- Joins two folding blades to a drone's motor. 60,000 a year, four an aircraft.
- Datum: the motor's flat underside, on the shaft's axis; the part hangs below it.
- The motor has a centring spigot, 9.94 mm across and 2.5 mm long, and two M3 threads 9 mm each side of the axis.
- Blade pivots: 5 mm shoulder screws, 23 mm each side of the axis, parallel to it.
- Each blade root is a disc 19 mm across. With its washers it fills a 6.4 mm gap.
- Below the roots lies a flat plate that takes the pivots' other ends. The M3 screws pass through plate and hub.
- Blades swing 120° each way.
- At 4,500 rpm each blade pulls outward with about 800 N. Peak torque is 1.3 N m, thrust 40 N.
- Outdoors, in salt spray.

The blades' pull is the largest force, but their lift stresses the hub most. With a plate below, each pivot is held at both ends, so the hub takes about half of 800 N. On a 5 mm pivot in 5.7 mm of metal that is 400 / 28.5 = 14 MPa, which die-cast A380 carries easily.

The arm is 62 mm long and 23 mm wide in the middle, narrowing toward the pivots. Beside a pivot hole about 67 mm² remain, loaded with some 6 MPa.

At full thrust each blade lifts with 20 N, about 160 mm beyond its pivot: 3.2 N m. The plate shares this, but even if the hub took it all, the section beside the pivot hole (67 × 5.7 / 6 = 64 mm³) would see 3,200 / 64 = 50 MPa. With the pull that makes 56 MPa, about a third of A380's yield strength of some 160 MPa.

A block on its underside is 6.4 mm high and sets the blades' gap, so tightening the M3 screws doesn't clamp the roots. It ends 12.3 mm from the axis, where the root discs begin at 13.5 mm, and it narrows toward its ends to let the blades swing.

The 10 mm centre bore and the 5 mm pivot holes are reamed, since they set balance and tracking. The 3.4 mm screw holes are only cast. Paint protects the outside.

CAD program (build123d, mm):

```python
"""Propeller hub."""

import math
from build123d import *

CUT, HERE, SIDES = Mode.SUBTRACT, Location(), (-1, 1)
DRAFT = 1
M3_CLEAR = 3.4
HUB_SPIGOT = 10
PIVOT_R = 23
HUB_SCREW_R = 9
HUB_T = 5.7
HUB_END_D = 16
HUB_MID_D = 23
ROOT_T = 4.5
PIVOT_D = 5
PTFE_T = 0.95
ROOT_GAP = ROOT_T + 2 * PTFE_T


def outline(corners, inset=0.0, z=0.0):
    """A face from corners (x, y) or (x, y, radius), with every side moved in by inset."""
    points = [Vector(c[0], c[1], z) for c in corners]
    sense = math.copysign(1, sum(a.cross(b).Z for a, b in zip(points, points[1:] + points[:1])))
    bends = []
    for k, point in enumerate(points):
        come, go = (point - points[k - 1]).normalized(), (points[(k + 1) % len(points)] - point).normalized()
        point += Vector(0, 0, sense).cross(come + go) * (inset / (1 + come.dot(go)))
        turn = sense * math.atan2(come.cross(go).Z, come.dot(go))
        radius = max(corners[k][2] - inset * math.copysign(1, turn), 0.4) if len(corners[k]) > 2 else 0
        reach = radius * math.tan(abs(turn) / 2)
        bends.append((point - come * reach, come, point + go * reach))
    edges = []
    for (start, come, end), (following, _, _) in zip(bends, bends[1:] + bends[:1]):
        if (end - start).length > 1e-6:
            edges.append(Edge.make_tangent_arc(start, come, end))
        if (following - end).length > 1e-6:
            edges.append(Edge.make_line(end, following))
    return Face(Wire(edges))


def whole(half):
    """Corners or points on one side of the x axis, and their mirror images."""
    return [*half, *[(p[0], -p[1], *p[2:]) for p in reversed(half)]]


def feature(solids, at, mode):
    """Adds or cuts solids at each place in the part being built, and hands them back."""
    placed = [solid.moved(place) for place in (at if isinstance(at, list) else [at]) for solid in solids]
    if mode != Mode.PRIVATE:
        add(placed, mode=mode)
    return placed


def tiers(plan, levels, at=HERE, mode=Mode.ADD):
    """A ruled loft of a plan through levels (z, inset); a level may bring its own plan."""
    wires = [outline(own[0] if own else plan, inset, z).outer_wire() for z, inset, *own in levels]
    return feature([Solid.make_loft(wires, ruled=True)], at, mode)


def pad(plan, z0, z1, draft=DRAFT, at=HERE, mode=Mode.ADD):
    """A plan extruded from z0 to z1, narrowing by the draft."""
    if draft:
        return tiers(plan, [(z0, 0), (z1, abs(z1 - z0) * math.tan(math.radians(draft)))], at, mode)
    return feature([Solid.extrude(outline(plan, 0, z0), (0, 0, z1 - z0))], at, mode)


def spun(profile, at=HERE, mode=Mode.ADD, arc=360):
    """A profile of corners (r, z) revolved about z."""
    return feature([Solid.revolve(Rot(0, 0, -arc / 2 * (arc < 360)) * Rot(90, 0, 0) * outline(profile), arc, Axis.Z)], at, mode)


def pegs(points, d, z0, z1, draft=DRAFT, at=HERE, mode=Mode.ADD):
    """Round bosses, d across at z0 and narrowing toward z1."""
    tip = d / 2 - abs(z1 - z0) * math.tan(math.radians(draft))
    places = [place * Pos(*p) for place in (at if isinstance(at, list) else [at]) for p in points]
    return spun([(0, z0), (d / 2, z0), (tip, z1), (0, z1)], places, mode)


def holes(points, d, z0, z1, draft=0, at=HERE):
    return pegs(points, d, z0, z1, draft, at, CUT)


AXIS = [(0, 0)]
HUB_SCREWS, PIVOTS = [(side * HUB_SCREW_R, 0) for side in SIDES], [(side * PIVOT_R, 0) for side in SIDES]
HUB_REACH = PIVOT_R + HUB_END_D / 2
HUB_PLAN = whole([(-HUB_REACH, HUB_END_D / 2 - 1, 7), (-6, HUB_MID_D / 2, 20), (6, HUB_MID_D / 2, 20), (HUB_REACH, HUB_END_D / 2 - 1, 7)])
HUB_SPACER = whole([(-HUB_SCREW_R - 3.3, 2, 3), (-3, 7, 6), (3, 7, 6), (HUB_SCREW_R + 3.3, 2, 3)])  # narrowed toward its ends for the blades' swing

with BuildPart() as hub:
    pad(HUB_PLAN, 0, -HUB_T, 2)
    pad(HUB_SPACER, -HUB_T, -HUB_T - ROOT_GAP, 2)
    holes(AXIS, HUB_SPIGOT, 0, -HUB_T - ROOT_GAP)
    holes(HUB_SCREWS, M3_CLEAR, 0, -HUB_T - ROOT_GAP, -0.8)
    holes(PIVOTS, PIVOT_D, 0, -HUB_T)

result = hub.part
```
